- Closes each end of a slider on a slotted air cylinder, wipes its dust band and lays it back in the tube.
- Lengths run out from the slider's end face, heights from the mounting face.
- Slider end: 30 wide, top at 37; M3 threads at ±11.3, 32 high, with seats for 4.2 mm locating sleeves. Below its channel it is open 10.2 wide.
- Tube: top faces rise outward at 7° from 24.85 at 4.7 off centre.
- Band: 9 wide, coming down on a 25 mm radius to lie flat at 24.85, from 2 mm out.
- To be held: a rubber scraper, 11 x 1.8 mm, and, 32.3 high, a steel plate of 16 x 6.2 x 2 mm with a 5 mm stopper in front of it, whose head, 6 mm across and 1 mm thick, rests on the plate. Absorbers strike the stopper, not this part.
- Free length: 25 mm. 20,000 a year.

Since steel takes the absorber's blow, the cap only has to hold things and guide the band. That suits moulded acetal, which slides well on steel. It is 6 mm thick and 29.6 mm wide, and clears the tube by 1 mm.

From its back a shoe, 8.6 mm wide, reaches 3 mm into the slider. Its sole follows the band's curve 0.15 mm above it, so a band that hasn't gone home is pressed down before it leaves the slider.

Next to the shoe is a slot for the scraper, walled on all four sides. At 1.6 mm it grips the 1.8 mm rubber, which then can't roll over when the slider reverses.

Pockets in the back hold plate and stopper, which are trapped when the cap is screwed on. Recesses 3 mm deep sink the screw heads, and 4.25 mm holes fit the sleeves. Most shapes open to front or back; one slide from below forms slot and sole.

The model, in CadQuery:

```python
"""End cap."""

from math import radians, sqrt, tan
import cadquery as cq

WING_SLOPE = 7
RECESS_W, RECESS_Z = 9.4, 24.2  # holds the dust band
BAND_T, BACKING_T = 0.1, 0.55  # the band bears 390 MPa in its tightest bend
BAND_LIFT_HALF, BAND_ENTRY_R = 36, 25  # its way through the slider
BAND_Z = RECESS_Z + BACKING_T
BAND_TOP = BAND_Z + BAND_T
SLIDER_L = 80
CAP_T = 6
YOKE_HALF = SLIDER_L / 2 - CAP_T
CAP_W, CAP_TOP, CAP_GAP, CAP_EDGE_R, CAP_DRAFT = 29.6, 36.6, 1, 0.5, 1
CAP_SCREW_Y = 11.3
CAP_SCREW_Z = 32
CAP_RECESS_W, CAP_RECESS_DEPTH = 6.1, 3
SPACER_HOLE_D = 4.25
STOPPER_Z = 32.3
STOPPER_D = 5
STOPPER_HEAD_D, STOPPER_HEAD_T = 6, 1
ANVIL_W, ANVIL_H, ANVIL_T, ANVIL_R = 16, 6.2, 2, 1  # bridges the channel behind the stopper
GUIDE_W, GUIDE_IN, GUIDE_TOP, GUIDE_GAP = 8.6, 3, 27.8, 0.15  # the cap's shoe, which presses the band home
SCRAPER_AT = BAND_LIFT_HALF - YOKE_HALF  # from the cap's back, where the shoe ends
SCRAPER_W = 11
SCRAPER_T = 1.8
SCRAPER_Z = (26.5, 28.2)
SCRAPER_GRIP = 0.1
MOULDED_PLAY = 0.1  # a side


def wing_z(y):
    """Height of the tube's sloping bearing face."""
    return BAND_TOP + (y - RECESS_W / 2) * tan(radians(WING_SLOPE))


def sole(x):
    """A point on the shoe's underside, which follows the band's entry arc."""
    rise = BAND_ENTRY_R - sqrt(BAND_ENTRY_R**2 - (SCRAPER_AT - x) ** 2)
    return (x, BAND_TOP + GUIDE_GAP + rise)


def scraper_slot(below=BAND_TOP):
    """Open downward, and walled on all four sides."""
    return cq.Workplane("XY", origin=(SCRAPER_AT, 0, below)).box(
        SCRAPER_T - 2 * SCRAPER_GRIP, SCRAPER_W, SCRAPER_Z[1] - below, centered=(False, True, False)
    )


side, play = CAP_W / 2, MOULDED_PLAY
screws = [(k * CAP_SCREW_Y, CAP_SCREW_Z) for k in (-1, 1)]
half = [(RECESS_W / 2, BAND_TOP + CAP_GAP), (side, wing_z(side) + CAP_GAP), (side, CAP_TOP)]
corners = half + [(-y, z) for y, z in reversed(half)]
profile = cq.Sketch().polygon(corners + corners[:1]).vertices("<X or >X").fillet(CAP_EDGE_R)
cap = cq.Workplane("YZ").placeSketch(profile).extrude(CAP_T, taper=CAP_DRAFT)

# screw recesses, open to the sides
cap = cap.cut(
    cq.Workplane("YZ", origin=(CAP_T, 0, 0))
    .pushPoints([(y * 1.5, z) for y, z in screws])
    .slot2D(CAP_SCREW_Y + CAP_RECESS_W, CAP_RECESS_W)
    .extrude(-CAP_RECESS_DEPTH)
)

stopper = cq.Workplane("YZ", origin=(0, 0, STOPPER_Z))
cap = (
    cap.cut(cq.Workplane("YZ").pushPoints(screws).circle(SPACER_HOLE_D / 2).extrude(CAP_T))
    .cut(stopper.circle(STOPPER_D / 2 + play).extrude(CAP_T))
    .cut(
        cq.Workplane("YZ", origin=(0, 0, STOPPER_Z))
        .rect(ANVIL_W + 2 * play, ANVIL_H + 2 * play)
        .extrude(ANVIL_T)
        .edges("|X")
        .fillet(ANVIL_R)
    )
    .cut(
        cq.Workplane("YZ", origin=(0, 0, STOPPER_Z))
        .circle(STOPPER_HEAD_D / 2 + play)
        .extrude(ANVIL_T + STOPPER_HEAD_T)
    )
)

# the shoe bends the band down and snaps it in; it also backs the scraper
shoe = (
    cq.Workplane("XZ")
    .moveTo(*sole(-GUIDE_IN))
    .threePointArc(sole(0), sole(SCRAPER_AT))
    .lineTo(SCRAPER_AT, GUIDE_TOP)
    .lineTo(-GUIDE_IN, GUIDE_TOP)
    .close()
    .extrude(GUIDE_W / 2, both=True)
)
cap = cap.union(shoe).faces("<X").edges("<Z").fillet(CAP_EDGE_R)

result = cap.cut(scraper_slot())
```
